- Holds the left end of a finned condenser and half of its fan shroud, and stops air from passing round the fins.
- Datum: x left from the cabinet's middle, y forward from the shroud's front face, z up from the base.
- 24 tubes, 8.1 mm across and 25.4 apart vertically, eight to a row: y 74 and 30 start at z 27.5, y 52 at z 40.2. They go in 7.94 mm across and are expanded to 8.1 in place.
- Fins end at x 76.6 and span z 7.7 to 237.7.
- M4 screws come up through the base at x 68, y 78 and 28.
- M4 screws come forward through the shroud at x 89, z 39.7 and 219.7. Fan and shroud weigh 1.4 kg.
- A frame upright covers x 76 to 107; its rear face is at y 101.5. A shelf lies above z 240.
- Warm, sometimes damp air. 1,000 a year.

Three jobs meet here, and one folded sheet does them: an upright plate for the tubes, a foot for the base and a flange for the shroud. At 1,000 a year laser cutting suits it, since the 24 holes need no tool. Galvanised steel 1.21 mm thick needs no paint.

The plate stands at x 78, clear of the fins by 1.4 mm. Its holes are 8.15 mm, a close fit that keeps the tubes in line. It is as high as the fins and runs forward to 0.5 mm behind the upright, so little air slips past.

The foot turns inward by 18 mm, into the free 7.7 mm under the fins. The rear flange turns outward by 19 mm and is 200 mm high, so the shroud's screws can be reached from behind.

Foot and flange each carry two pressed M4 nuts, because every screw is driven from the far side, and on this side the condenser blocks a spanner.

The model, in build123d:

```python
"""Left end plate.

The origin is at x 78, y 0, z 0 of the brief's datum, but x points right and y backward.
Places among the constants are measured from the cabinet's middle and up from the bench.
"""

from build123d import *

PANEL_T = 1.21
FRAME_T = 1.52
BASE_T = 2.28
CLINCH_HOLE = 5.4
FOOT_H = 16
FLOOR_Z = FOOT_H + BASE_T
POST_FRONT = -200
FIN_X = 78
FIN_FRONT = -182
FIN_Z = 26
FIN_H = 230
TUBE_PITCH = 25.4
TUBE_ROW = 22
ROW_TUBES = 8
FAN_Z = FIN_Z + FIN_H / 2
SHROUD_Y = -97
TUBES = [(FIN_FRONT + TUBE_ROW * (row + 0.5), FAN_Z + TUBE_PITCH * (k - 3.75 + row % 2 / 2))
         for row in (2, 1, 0) for k in (range(ROW_TUBES) if row % 2 else reversed(range(ROW_TUBES)))]  # in the order of flow
EXPANDED_D = 8.1
CONDENSER_SCREW_X, CONDENSER_SCREW_YS = 68, (-175, -125)
SHROUD_X, SHROUD_SCREW_X, SHROUD_SCREW_ZS, SHROUD_EDGE, END_PLATE_FOOT = 97, 89, (58, 238), 10, 18
Z = Vector(0, 0, 1)
CUT = Mode.SUBTRACT


def at_x(x):
    return Plane.YZ.offset(x)


def at_y(y):
    return Plane.XZ.offset(-y)


def at_z(z):
    return Plane.XY.offset(z)


def rounded(plane, corners):
    """A polygon whose corners are (u, v) or (u, v, radius)."""
    with BuildSketch(plane) as outline:
        Polygon(*[c[:2] for c in corners], align=None)
        for u, v, radius in (c for c in corners if len(c) == 3):
            fillet(outline.vertices().sort_by_distance((u, v, 0))[0], radius)
    return outline.sketch


def fold(plane, line, length, t=PANEL_T, r=None):
    """Bent sheet, centred on the plane. The line is one face; the metal lies on its left; r is the inside radius."""
    r, points = r or t, [Vector(*p) for p in line]
    ways = [(b - a).normalized() for a, b in zip(points, points[1:])]
    near, far = [], []
    for p, a, b in zip(points, ways[:1] + ways, ways + ways[-1:]):
        q, turn = p + Z.cross(a + b) * (t / (1 + a.dot(b))), a.cross(b).Z
        radii = [(), ()] if a is b else [(r + t,), (r,)] if turn > 0 else [(r,), (r + t,)]
        near.append((p.X, p.Y, *radii[0]))
        far.append((q.X, q.Y, *radii[1]))
    extrude(rounded(plane, near + far[::-1]), length / 2, both=True)


def bosses(plane, at, d, length, taper=0, mode=Mode.ADD):
    with BuildSketch(plane) as outline:
        with Locations(*at):
            Circle(d / 2)
    extrude(outline.sketch, length, taper=taper, mode=mode)


def holes(plane, at, d, reach=3):
    bosses(plane.offset(-reach), at, d, 2 * reach, mode=CUT)


mirrored = True

with BuildPart() as part:
    top, low, high = FIN_Z + FIN_H - FLOOR_Z, SHROUD_SCREW_ZS[0] - SHROUD_EDGE - FLOOR_Z, SHROUD_SCREW_ZS[1] + SHROUD_EDGE - FLOOR_Z
    front, rear = POST_FRONT + FRAME_T + 0.5 - SHROUD_Y, -4
    fold(at_y((front + rear) / 2), [(-END_PLATE_FOOT, 0), (PANEL_T, 0), (PANEL_T, top)], rear - front)
    fold(at_z((low + high) / 2), [(SHROUD_X - FIN_X, 0), (0, 0), (0, -10)], high - low)
    holes(at_x(0), [(y - SHROUD_Y, z - FLOOR_Z) for y, z in TUBES], EXPANDED_D + 0.05)
    holes(at_z(0), [(CONDENSER_SCREW_X - FIN_X, y - SHROUD_Y) for y in CONDENSER_SCREW_YS], CLINCH_HOLE)
    holes(at_y(0), [(SHROUD_SCREW_X - FIN_X, z - FLOOR_Z) for z in SHROUD_SCREW_ZS], CLINCH_HOLE)
    if mirrored:
        mirror(about=Plane.YZ, mode=Mode.REPLACE)

result = part.part
```
